Rear housing of a countertop grill, enclosing the lift that carries its hood.

- Datum: the middle of the front face, at its foot. The base housing is 600 wide and 123 high, and is joined to the front.
- Two lift beams, 460 long and 88 deep, fit inside against the front. They have M5 threads at the middle and 200 each side, 9.5 and 491.5 up.
- The lift enters from behind; a removable panel closes the back.
- Two arms pass through the front, 205 each side and 3 thick. The left one has a 10 mm duct on its outer side. They sweep from 251 to 463 up.
- Mains cord: M20 gland at the rear right, 272 out and 17 up, which stays when the panel is removed.
- Wiring, 272 out: at the rear right, two 12 mm fuse holders 157 and 182 up, an equipotential stud 205 up and a terminal hatch centred 87 up. Inside the front, the terminal block's studs 36 and 102 up and an earth stud 114 up on the right, and an earth stud 48 up on the left. Leads pass into the base through an 18 mm grommet each side, 17 up.
- Two cable clips sit on the left wall, 25 and 59 back and 273 up.
- Load: the upper beam pulls forward with 250 N, 478 up.
- Steam, fat, wet cloths.
- 1,500 a year.

It is a shell open at the back, folded from 1 mm 304 stainless, 600 wide, 89 deep and 503 high. The front is closed but for the arms' slots. The side walls and rear flanges rise to the roof's underside, at 502, and are TIG-welded to it; if they stopped 1 mm lower, the slit would let in steam, fat and water. The weld also fills the 2 mm notch where the folds meet at each front corner, and is dressed. At deck height the 250 N pull bends it with 250 x 355 = 89 N·m. The two side walls alone, 2 x 89²/6 = 2,640 mm³, would see 34 MPa.

Each arm slot is 20 mm clear and 248 high. The left one leaves 3.5 mm each side of arm and duct; the right one, which has no duct, leaves 3.5 mm inside its arm and 13.5 outside. The long edges are folded in by 7 mm, which stiffens them and hides the cut edge. Reliefs at the ends let the folds form.

The left rear flange is 18 wide. The right one is 64, to carry the gland, fuses and terminal hatch, so the back panel comes off without disturbing a wire.

Turret punching suits it, since the two slanting ribs on the front, 1.5 high, are formed on the same machine as the holes are cut.

The model, in CadQuery:

```python
"""Column."""

from math import copysign, cos, radians, sin
import cadquery as cq

SIDES, ROW = (-1, 1), (-1, 0, 1)
skin = 1
clear_m6 = 6.6
clinch_m4 = 5.4
width, height = 600, 530
floor_z = 27
hem = 18
column_d, column_h = 89, height - floor_z
bay_x = 236
back_lap = 13
slot_x, slot_w, slot_z, slot_top, slot_lip, slot_relief, slot_notch = 210, 20, 255, 503, 7, 3, 1.5
rib_x, rib_z, rib_lean, rib_w, rib_h, rib_r = 39, 238, 15, 6, 1.5, 1
rib_l = 200
beam_h = 23
foot_beam_z, head_beam_z, beam_screw_x, beam_screw_rise = floor_z + beam_h, 505, 200, 13.5
inlet_x = 272
inlet_z = 44
grommet_d = 18
block_z = 96
block_screw_x = 33
hatch_z = 114
hatch_window = (36, 80)
hatch_screw_pitch = 96
earth_zs = (141, 75)
bond_z = 232
fuse_zs = (184, 209)
clip_ys = (25, 59)
clip_z = 300
hem_screw_x = width / 2 - 10
edge_screw_zs = (180, 370)

# Places of the holes on their walls; z counts from the bench, floor_z below the column's foot
grommets = [(s * inlet_x, inlet_z) for s in SIDES]
earth_studs = [(-s * inlet_x, z) for s, z in zip(SIDES, earth_zs)]
column_clips = [(y, clip_z) for y in clip_ys]
beam_xs, low_z, high_z = [k * beam_screw_x for k in ROW], foot_beam_z - beam_screw_rise, head_beam_z + beam_screw_rise
head_screws = [(x, high_z) for x in beam_xs]
sill_screws = [(x, low_z) for x in beam_xs]
edge_screws = [(x, z) for x in (-hem_screw_x, bay_x + (back_lap + 1) / 2) for z in edge_screw_zs]
hatch_screws = [(inlet_x, hatch_z + k * hatch_screw_pitch / 2) for k in SIDES]
block_studs = [(inlet_x, block_z + k * block_screw_x) for k in SIDES]

deep = 14
front = cq.Workplane("XZ", origin=(0, deep / 2, -floor_z))
back = cq.Workplane("XZ", origin=(0, column_d + deep / 2, -floor_z))
left = cq.Workplane("YZ", origin=(skin - width / 2 - deep / 2, 0, -floor_z))


def holes(d, places, wall):
    """Drills for holes at these places of a wall."""
    return wall.pushPoints(places).circle(d / 2).extrude(deep)


def slab(xs, ys, zs):
    """A box between two values of x, of y and of z."""
    sizes = [b - a for a, b in (xs, ys, zs)]
    return cq.Workplane("XY", origin=(xs[0], ys[0], zs[0])).box(*sizes, centered=False)


def angle(plane, corner, a, b, length):
    """Sheet folded once, with legs a and b from its outer corner, along the plane's normal."""
    x, y = corner
    i, j = copysign(skin, a), copysign(skin, b)
    return (
        plane.moveTo(x + a, y)
        .lineTo(x + 2 * i, y)
        .tangentArcPoint((x, y + 2 * j), relative=False)
        .lineTo(x, y + b)
        .lineTo(x + i, y + b)
        .lineTo(x + i, y + 2 * j)
        .tangentArcPoint((x + 2 * i, y + j), relative=False)
        .lineTo(x + a, y + j)
        .close()
        .extrude(length)
    )


h = column_h
z0, z1, root = slot_z - floor_z, slot_top - floor_z, slot_w / 2 + 2 * skin

# Front, sides and back flanges, up to the underside of the top
column = slab((-width / 2, width / 2), (0, column_d), (0, h - skin)).edges("|Z").fillet(2 * skin)
column = column.cut(
    slab((skin - width / 2, width / 2 - skin), (skin, column_d - skin), (0, h - skin)).edges("|Z").fillet(skin)
)
column = column.cut(slab((hem - width / 2, bay_x), (column_d - skin, column_d), (0, h - skin)))

# The front ends lower, where the top's bend begins
column = column.cut(slab((-width / 2, width / 2), (0, 2 * skin), (h - 2 * skin, h - skin)))

# Top, folded back from the front and welded to sides and flanges; the weld beads are left off
column = column.union(
    angle(cq.Workplane("YZ", origin=(2 * skin - width / 2, 0, 0)), (0, h), column_d, -h / 2, width - 4 * skin)
)
column = column.union(slab((-width / 2, width / 2), (2 * skin, column_d), (h - skin, h)))

# Slots for the arms, their edges folded in, with a relief at each end
for c in (-slot_x, slot_x):
    column = column.cut(slab((c - root, c + root), (0, skin), (z0, z1)))
    for z in (z0, z1 - slot_relief):
        column = column.cut(slab((c - root - slot_notch, c + root + slot_notch), (0, skin), (z, z + slot_relief)))
    for k in SIDES:
        column = column.union(
            angle(
                cq.Workplane("XY", origin=(0, 0, z0 + slot_relief)),
                (c + k * slot_w / 2, 0),
                k * (5 + skin / 2),
                slot_lip,
                z1 - z0 - 2 * slot_relief,
            )
        )

# Ribs pressed out of the front
rib_outline = cq.Sketch().rect(rib_l + 2 * rib_h, rib_w + 2 * rib_h).vertices().fillet(rib_r + rib_h)


def rib(s, drop):
    """The tapered body of a rib, from a plane this far behind the front."""
    lean = (s * sin(radians(rib_lean)), 0, cos(radians(rib_lean)))
    plane = cq.Plane(origin=(s * rib_x, drop, rib_z - floor_z), xDir=lean, normal=(0, -1, 0))
    return cq.Workplane(plane).center(rib_l / 2, 0).placeSketch(rib_outline).extrude(rib_h, taper=45)


for s in SIDES:
    column = column.union(rib(s, 0)).cut(rib(s, skin))

column = column.cut(holes(clear_m6, head_screws + sill_screws, front))

# The wide flange on the right carries the mains inlet, so that the back panel comes off free
column = column.cut(
    cq.Workplane("XY", origin=(inlet_x, column_d, hatch_z - floor_z)).box(hatch_window[0], 2 * skin, hatch_window[1])
)
column = column.cut(holes(20.4, [(inlet_x, inlet_z)], back))
column = column.cut(holes(12.5, [(inlet_x, z) for z in fuse_zs], back))
column = column.cut(holes(clinch_m4, edge_screws + hatch_screws, back))
column = column.cut(holes(grommet_d, grommets, front))
column = column.cut(holes(4, block_studs, front))
column = column.cut(holes(5, earth_studs, front))
column = column.cut(holes(5, [(inlet_x, bond_z)], back))
column = column.cut(holes(5, column_clips, left))

result = column
```
